The job: hold a small display upright at the nose of a robot car that will run into walls. The plate stands between two 3 mm decks, 26 mm apart, and should need no screws of its own.

Take the middle of the lower deck's top face at the plate as origin. Both decks have the same openings: two of 6.3 x 5.3 mm, centred at x = ±11.75, joined by a slot 4 mm wide.

The display hangs on four M2 standoffs with 4 mm studs, on a 23.5 mm square centred 19.75 mm up. The upper pair is therefore above the upper deck. Nobody can hold a nut behind the lower pair once the decks are together. The display's plug, 12.3 mm wide, sits between the upper two standoffs.

Nothing may stick out below the lower deck. One per car, 1,000 cars a year, no moulds.

The two decks can hold this plate by themselves. Its body is 25.7 mm high, so it is trapped in the 26 mm gap with 0.3 mm of play. Two 6 mm wide tabs run the full height: they fill the lower deck's openings flush with its underside and rise through the upper deck to 34.5 mm. A push on the display goes through the tabs into both decks.

The standoffs' holes lie on the tabs' centre lines, at 8 and 31.5 mm. The upper pair ends up above the deck, with 17.5 mm free between the tabs for the plug.

As nuts can't be held, the holes are threaded M2. That sets the sheet at 5 mm, which takes the whole 4 mm stud; a 3 mm sheet would leave a quarter of it outside.

The outline is laser-cut from acrylic, and the four holes are then drilled and tapped in a jig.

The part in FreeCAD (millimetres):

```python
"""Display plate. Trapped between the decks; its two long tabs rise through the upper deck and take the display's top standoffs.
Drawn lying on its back: y is the height above the lower deck's top face, and z = 0 is the plate's back, 2.5 mm behind the middle of the openings."""

import FreeCAD as App
import Part
from FreeCAD import Vector

SHEET = 3
LOWER_Z, DECK_GAP = 18, 26
LOWER_TOP = LOWER_Z + SHEET
TAPPED_SHEET = 5  # the display plate, which has M2 threads
SLOT_PLAY = 0.3  # of the body between the decks
OLED_HOLES = 23.5
OLED_Z = 40.75
DISPLAY_TAB_W = 6


def row(count, pitch, y=0):
    return [((k - (count - 1) / 2) * pitch, y) for k in range(count)]


height, tab_top = DECK_GAP - SLOT_PLAY, OLED_Z + (OLED_HOLES + DISPLAY_TAB_W) / 2 - LOWER_TOP
plate = Part.makeBox(OLED_HOLES, height, TAPPED_SHEET, Vector(-OLED_HOLES / 2, 0, 0))

tabs = []
for x, y in row(2, OLED_HOLES, -SHEET):
    tab = Part.makeBox(DISPLAY_TAB_W, tab_top + SHEET, TAPPED_SHEET, Vector(x - DISPLAY_TAB_W / 2, y, 0))
    tabs.append(tab.makeFillet(1, [e for e in tab.Edges if e.BoundBox.ZLength > TAPPED_SHEET / 2]))
plate = plate.multiFuse(tabs).removeSplitter()

holes = []
for _, dy in ((0, -OLED_HOLES / 2), (0, OLED_HOLES / 2)):
    for x, y in row(2, OLED_HOLES, OLED_Z - LOWER_TOP + dy):  # tapped M2
        holes.append(Part.makeCylinder(1, TAPPED_SHEET + 2, Vector(x, y, -1)))
plate = plate.cut(holes)

result = plate
Part.show(result)
```
